An air cylinder that swings a tool magazine is hinged at its rear on an upright pin. Measured from the middle of the fixed iron eye, which is 39.6 mm thick, the cylinder's aluminium clevis has cheeks from 20 to 35 mm above and below; all bores are 16 mm, and an M6 set screw reaches the pin at the eye's middle. The pin goes in from below, must stay put if that screw loosens, and carries 2.2 kN while the clevis sways about 13° on it, two million times, near coolant and chips. Plan for 500 a year.

The pin should stand still in the iron eye and let the clevis turn on it, so its surface has to resist wear. I turn it from C45, induction harden it and grind it to 15.97 mm.

With the load spread over the eye, the bending moment at the middle is 1.1 kN × (27.5 - 9.9) mm = 19 N m. The set screw's groove leaves 15 mm there, which gives 58 N/mm². The groove is 0.5 mm deep, so the marks of the screw stay below the ground surface and the pin still comes out.

A 21 mm head sits below the clevis and a groove for a 12 mm retaining clip above it, each with 0.5 mm of play, so the clevis isn't pinched. Without the clip a loose screw would let the pin drop. A round undercut at the head avoids a sharp corner that could crack in hardening, and a centre hole in the far end supports the slender pin.

The part in OpenSCAD (millimetres):

```openscad
// Anchor pin, drawn upside down: the head, lowest when fitted, is on top with its underside at z = 0.
// The middle of the iron eye is at z = -35.5.

$fn = 96;

CLEVIS_WIDTH = 70;
ANCHOR_PIN_D = 16;

UNDERCUT = [2, 0.3];  // the second value is the depth of the undercut at the head; the first is not used here
// so much wider than the pin, and high; the set screw's groove, wide and deep
PIN_HEAD = [5, 4];
PIN_PLAY = 0.03;
SET_GROOVE = [7, 0.5];
PIN_RELIEF_R = 1;  // a round undercut at the head, against cracks in hardening
PIN_CENTRE = 3;  // mouth of the 60 degree centre hole in the slender pin
ANCHOR_PIN_LENGTH = CLEVIS_WIDTH + 5;
ANCHOR_PIN_GROOVE = -CLEVIS_WIDTH / 2 - 0.5;
ANCHOR_CLIP = [12, 1.3, 23];  // DIN 6799: groove, thickness and outside
ANCHOR_CLIP_Z = -CLEVIS_WIDTH - 1;

d = ANCHOR_PIN_D;
length = ANCHOR_PIN_LENGTH;
groove = ANCHOR_PIN_GROOVE;
clip = ANCHOR_CLIP_Z;

r = (d - PIN_PLAY) / 2;
head = (d + PIN_HEAD[0]) / 2;
high = PIN_HEAD[1];
low = groove - SET_GROOVE[0] / 2;
top = groove + SET_GROOVE[0] / 2;
groove_floor = d / 2 - SET_GROOVE[1];
ring = [
    [r, clip],
    [ANCHOR_CLIP[0] / 2, clip],
    [ANCHOR_CLIP[0] / 2, clip - ANCHOR_CLIP[1] - 0.05],
    [r, clip - ANCHOR_CLIP[1] - 0.05]
];
relief = [r - UNDERCUT[1] + PIN_RELIEF_R, -PIN_RELIEF_R];

// The undercut's arc, from the head's underside round to the shank
relief_end = 180 + acos((relief[0] - r) / PIN_RELIEF_R);
relief_steps = 36;
relief_arc = [
    for (i = [0 : relief_steps])
        let (a = 90 + (relief_end - 90) * i / relief_steps)
            relief + PIN_RELIEF_R * [cos(a), sin(a)]
];

rotate_extrude()
    polygon(concat(
        [[0, high], [head - 0.5, high], [head, high - 0.5], [head, 0]],
        relief_arc,
        [[r, top], [groove_floor, top], [groove_floor, low], [r, low]],
        ring,
        [[r, 1 - length], [r - 1, -length]],
        // centre hole
        [[PIN_CENTRE / 2, -length], [0, -length + PIN_CENTRE / 2 / tan(30)]]
    ));
```
